At the tail of a pool cleaner each rubber track turns round a free wheel, on a fixed bush of glass-filled PBT that is 18 mm across and tapers outward by 0.5°. Levels count outward from the track's inner edge: the bush's 40 mm flange ends at 12 and a 40 mm disc begins at 27.5; the band, 3 mm thick with its tape in the middle, runs at an inner radius of 32.5; and its cogs, 4 high and tapering from 6.7 to 4.4, alternate at 13.1 pitch between rows at 6 to 19.2 and 22.8 to 36, with a cover from 38 on. Each of the two runs pulls with up to 90 N, at 53 rpm, in sandy pool water without grease, and 40,000 wheels are needed a year.

Acetal runs on PBT without grease and hardly swells in water. The two runs load the bore with 180 N; over 18 x 15 mm that is only 0.7 MPa.

A 2.8 mm ring at full radius runs in the 3.6 mm gap between the cog rows and guides the track. On each side of it, teeth carry the band and let the cogs in. The band's middle, at 34 mm radius, is 16.3 cog pitches round, so there are 16 teeth. The gaps between them are nearly 3 mm wider than the cogs, which takes up the remainder.

A short bore alone would let the wheel tilt. Two thrust rings, 39 mm across, therefore face the flange and the disc with 0.3 mm of play in all, which limits the tilt to about 0.4°. The mould parts at the central web, so rims and hub draw both ways. Eight 1.8 mm ribs stiffen the inner side.

The part in CadQuery (millimetres):

```python
"""Idler. Z runs outward along its axis, from the track's inner edge."""

import math
import cadquery as cq


def tan(angle):
    return math.tan(math.radians(angle))


RIB_DRAFT = 0.6
IDLER = (39, 39)
LUG_HEIGHT = 3.5
BAND = 3
IDLER_R = IDLER[1] - LUG_HEIGHT - BAND
IDLER_TEETH = 16
TOOTH_DEPTH = 4.3
TOOTH_TIP, TOOTH_ROOT = 3.2, 3.8
WEB = (19.6, 22.4)
RIM = (4, 36.5)
BUSH_D = 18
BUSH_LENGTH = 19
BUSH_FLANGE = 3.5
THRUST_RING = (17.2, 19.5)
END_PLAY, BORE_PLAY, BUSH_DRAFT = 0.3, 0.25, 0.5
BUSH_LEVEL = 8.5  # the level of the idler's bush


def prism(corners, start, end, draft=0):
    """The outline at level start, extruded to level end and narrowing by the draft."""
    plane = cq.Plane(origin=(0, 0, start), xDir=(1, 0, 0), normal=(0, 0, end - start))
    return cq.Workplane(plane).polyline(corners).close().extrude(abs(end - start), taper=draft)


def turned(corners):
    """A round piece from half its section, corners (radius, level), revolved about Z."""
    return cq.Workplane("XZ").polyline(corners).close().revolve(360, (0, 0, 0), (0, 1, 0))


def web(start, end, thick, root, tip):
    """A straight drafted rib along X from start to end, standing from level root to level tip."""
    corners = [(start, -thick / 2), (end, -thick / 2), (end, thick / 2), (start, thick / 2)]
    return prism(corners, root, tip, RIB_DRAFT)


def journal_r(z):
    """The axle bush's radius, z above its foot."""
    return BUSH_D / 2 - (z - BUSH_FLANGE) * tan(BUSH_DRAFT)


def sprocket(radius, teeth, level):
    """Web, guide ring, toothed rim and hub of a wheel whose bush stands at that level. Its bore has the bush's taper, and two wide
    thrust rings hold it upright between the bush's flange and the disc."""
    root, hub = radius - TOOTH_DEPTH, BUSH_D / 2 + 3.2
    low, high = level + BUSH_FLANGE + END_PLAY / 2, level + BUSH_LENGTH - END_PLAY / 2

    def bore(z):
        return journal_r(z - level) + BORE_PLAY / 2

    def lean(z):
        return min(abs(z - w) for w in WEB) * tan(RIB_DRAFT)

    tooth = [
        (root - 1, -TOOTH_ROOT / 2),
        (radius - 0.1, -TOOTH_TIP / 2),
        (radius - 0.1, TOOTH_TIP / 2),
        (root - 1, TOOTH_ROOT / 2),
    ]
    inner, outer = THRUST_RING

    wheel = turned([
        (bore(low) + 0.5, low),
        (hub - lean(low), low),
        (hub, WEB[0]),
        (root - 2.4, WEB[0]),
        (root - 2.4 + lean(RIM[0]), RIM[0]),
        (root - lean(RIM[0]), RIM[0]),
        (root, WEB[0]),
        (radius, WEB[0]),
        (radius, WEB[1]),
        (root, WEB[1]),
        (root - lean(RIM[1]), RIM[1]),
        (root - 2.4 + lean(RIM[1]), RIM[1]),
        (root - 2.4, WEB[1]),
        (hub, WEB[1]),
        (hub - lean(high), high),
        (bore(high), high),
        (bore(low + 0.5), low + 0.5),
    ])
    for w, z in zip(WEB, (low, high)):
        wheel = wheel.union(turned([(inner, w), (outer, w), (outer - lean(z), z), (inner + lean(z), z)]))
    for w, z in zip(WEB, RIM):
        piece = prism(tooth, w, z, RIB_DRAFT)
        for k in range(teeth):
            wheel = wheel.union(piece.rotate((0, 0, 0), (0, 0, 1), k * 360 / teeth))
    return wheel


idler = sprocket(IDLER_R, IDLER_TEETH, BUSH_LEVEL)
rib = web(BUSH_D / 2 + 2, IDLER_R - TOOTH_DEPTH - 1.2, 1.8, WEB[0], 14)
for k in range(8):
    idler = idler.union(rib.rotate((0, 0, 0), (0, 0, 1), 180 / IDLER_TEETH + k * 45))

result = idler
```
